Four short uprights hold the top frame of an equipment box above its bottom frame. Please design the upright; we build ten boxes a year, so 40 pieces.

Take the top face of the lower rail as datum. The upper rail's underside is 90 mm above it. Both rails are 30 mm wide, and the upright must not overhang them. On the upright's axis, an M8 bolt comes through each rail and stands 14 mm out of it toward the upright.

The worst load is a 200 N sideways push on the top frame, shared by the four, so 50 N each at the upper end. The uprights also keep the frames parallel, so the lid closes evenly. They stand inside the box, out of the rain.

Length and bolts are given; what is left is the section. I use 30 x 30 profile in 6063-T6, which fills the rails' width and gives the widest foot. Its 6.8 mm core is already the right size for tapping M8, so the piece needs only two square saw cuts and two threads.

The threads are 17 mm deep. The bolts enter by 14 mm, so they clamp before they reach the end of the thread.

If one end did all the work, the push would make 50 x 90 = 4.5 N m. Prised over half the width, that pulls the bolt with 4500 / 15 = 300 N. An M8 holds that easily.

Equal lengths and square ends matter more than strength: the lengths set the two frames parallel, and the square ends let each upright stand straight. So saw all four of a box against the same stop.

CAD program (CadQuery, mm):

```python
"""Post. It lies along X with its middle at the origin, so the lower rail's top face is at x = -45 and the upper rail's underside at x = 45; both ends are alike."""

import cadquery as cq

SIDES = (-1, 1)
profile, profile_r = 30, 2
slot_w, slot_lip, slot_depth, slot_room, slot_shoulder, slot_floor = 8.2, 1.8, 9, 16.5, 5.6, 9.8
core_d, void_w, void_r, void_at = 6.8, 4.3, 0.8, 11.6  # the core and the four hollow corners
bolt_d, bolt_tap = 8, 17  # end bolts
half = profile / 2
box_h = 150
post_l = box_h - 2 * profile


def mirrored(points):
    """The right half of an outline, and its mirror image."""
    return [*points, *((-x, y) for x, y in reversed(points) if x)]


length = post_l
tapped = SIDES

slot_outline = [
    (slot_w / 2, half),
    (slot_w / 2, half - slot_lip),
    (slot_room / 2, half - slot_lip),
    (slot_room / 2, half - slot_shoulder),
    (slot_floor / 2, half - slot_depth),
]
slot = cq.Workplane("YZ").polyline(mirrored(slot_outline)).close().extrude(length / 2, both=True)
core = cq.Workplane("YZ").circle(core_d / 2).extrude(length / 2, both=True)
voids = (
    cq.Workplane("YZ")
    .rarray(2 * void_at, 2 * void_at, 2, 2)
    .rect(void_w, void_w)
    .extrude(length / 2, both=True)
    .edges("|X")
    .fillet(void_r)
)

post = cq.Workplane("XY").box(length, profile, profile).edges("|X").fillet(profile_r)
for angle in (0, 90, 180, 270):
    post = post.cut(slot.rotate((0, 0, 0), (1, 0, 0), angle))
post = post.cut(core).cut(voids)

for end in tapped:
    bolt_hole = (
        cq.Workplane("YZ", origin=(end * length / 2, 0, 0))
        .circle(bolt_d / 2)
        .extrude(-end * bolt_tap)
    )
    post = post.cut(bolt_hole)

result = post
```
